The crusher's turning frame is welded up under one plate, and that plate bolts to the inner race of a slewing ring. Design the plate.

Datum: slew axis and the plate's top face.
- The race is 589 mm outside and needs a 3 mm deep seat, with 36 M16 screws on a 532 mm circle from above.
- The outer race's 36 screws, heads 24 mm, lie on a 656 mm circle, 5 degrees off the x axis. They must drop out downwards past the plate.
- A fixed housing, 170 mm in diameter, passes through the middle. A 170 × 190 × 10 mm dust seal closes the gap.
- Underneath, two cheeks 600 mm long in x are welded on, reaching to y = ±180 with their doublers.

Prying tilts the joint with up to 179 kN m. Spent gear grease collects on the plate and must be let out. Sixty a year.

The worst screw sees 4 × 179 kN m ÷ (36 × 0.532 m) = 37 kN. I take 35 mm of S355, which welds easily and leaves room for 23 mm of M16 thread in blind holes under the seat. The plate is flame cut. Its seats and threads are machined after the frame is welded, because the welds will pull it.

The outline is a 624 mm disc joined to a 600 × 376 mm rectangle. The disc clears the outer screws' heads by 4 mm. The rectangle carries the cheeks to their full length, with 8 mm beyond the doublers for a weld. Its corners reach across the outer screw circle and get hollows of 14 mm radius, but the heads can't drop out through them. The cheeks with their doublers fill y = 143 to 180 underneath: they stand 8 mm into the way of the heads at 25 degrees from the x axis, and 4 mm into that of the heads at 35 degrees. To take out these eight screws, slew the frame by 20 degrees, which brings them all beside the disc's free edge. The hollows also interrupt each doubler's outer weld for 23 mm near both ends, and take away the last 16 mm of each cheek's inner weld. They are still drawn, but as they let no head through, they must be left out, so that the corners stay whole over the welds.

The race's seat is 589.2 mm in diameter and 3 mm deep. The central hole is 180 mm, opened to 190 mm for the top 10 mm to hold the dust seal. Four M10 × 1 holes go right through as plugged drains.

The part in CadQuery (millimetres):

```python
"""Top plate. z = 0 lies on its underside; the top face, the brief's datum, is at z = 35."""

from math import cos, radians, sin
import cadquery as cq

RUNNING = 0.1
INNER_D = 589
RING_SCREWS, OUTER_PCD, INNER_PCD, PILOT_H = 36, 656, 532, 3
MODULE = 6
RING_TEETH = 80
DRAIN_PCD = 430
DRAIN_ANGLE = 75
JOINT_SEAL_D, JOINT_SEAL_W = 190, 10  # it shuts the gear's room off from the frame
BODY_W, TOP_T, TOP_L, TOP_D, TOP_HOLE = 376, 35, 600, 624, 180
COARSE = {8: 1.25, 10: 1.5, 12: 1.75, 16: 2}


def polar(radius, angle, centre=(0, 0)):
    return (centre[0] + radius * cos(radians(angle)), centre[1] + radius * sin(radians(angle)))


def corners(x, y):
    return [(x, y), (-x, y), (-x, -y), (x, -y)]


DRAINS = corners(*polar(DRAIN_PCD / 2, DRAIN_ANGLE))  # plugged; they let spent grease out of the gear's room
RACE_SEAT = (MODULE * RING_TEETH - 14, INNER_D + 2 * RUNNING)

TOP = cq.Workplane("XY", origin=(0, 0, TOP_T))
SEAT = cq.Workplane("XY", origin=(0, 0, TOP_T - PILOT_H))
UNDERSIDE = cq.Workplane(cq.Plane(origin=(0, 0, 0), xDir=(1, 0, 0), normal=(0, 0, -1)))

# hollows in the corners, under the outer race's screws; the cheeks below still block the heads here
hollows = (
    cq.Workplane("XY")
    .polarArray(OUTER_PCD / 2, 180 / RING_SCREWS, 360, RING_SCREWS)
    .circle(14)
    .extrude(TOP_T)
)
race_seat = SEAT.circle(RACE_SEAT[1] / 2).circle(RACE_SEAT[0] / 2).extrude(PILOT_H)

plate = (
    cq.Workplane("XY")
    .circle(TOP_D / 2)
    .extrude(TOP_T)
    .union(cq.Workplane("XY").rect(TOP_L, BODY_W).extrude(TOP_T))
    .cut(hollows)
    .cut(race_seat)
)

# the bore, with the joint seal's seat at its top
plate = plate.copyWorkplane(TOP).pushPoints([(0, 0)]).cboreHole(TOP_HOLE, JOINT_SEAL_D, JOINT_SEAL_W)

# tapped holes: the drill's diameter, then the thread's major diameter and depth
plate = (
    plate.copyWorkplane(SEAT)
    .polarArray(INNER_PCD / 2, 0, 360, RING_SCREWS)
    .cboreHole(16 - COARSE[16], 16, 23, 27)
)
plate = plate.copyWorkplane(UNDERSIDE).pushPoints(DRAINS).cboreHole(10 - 1, 10, 11)

result = plate
```
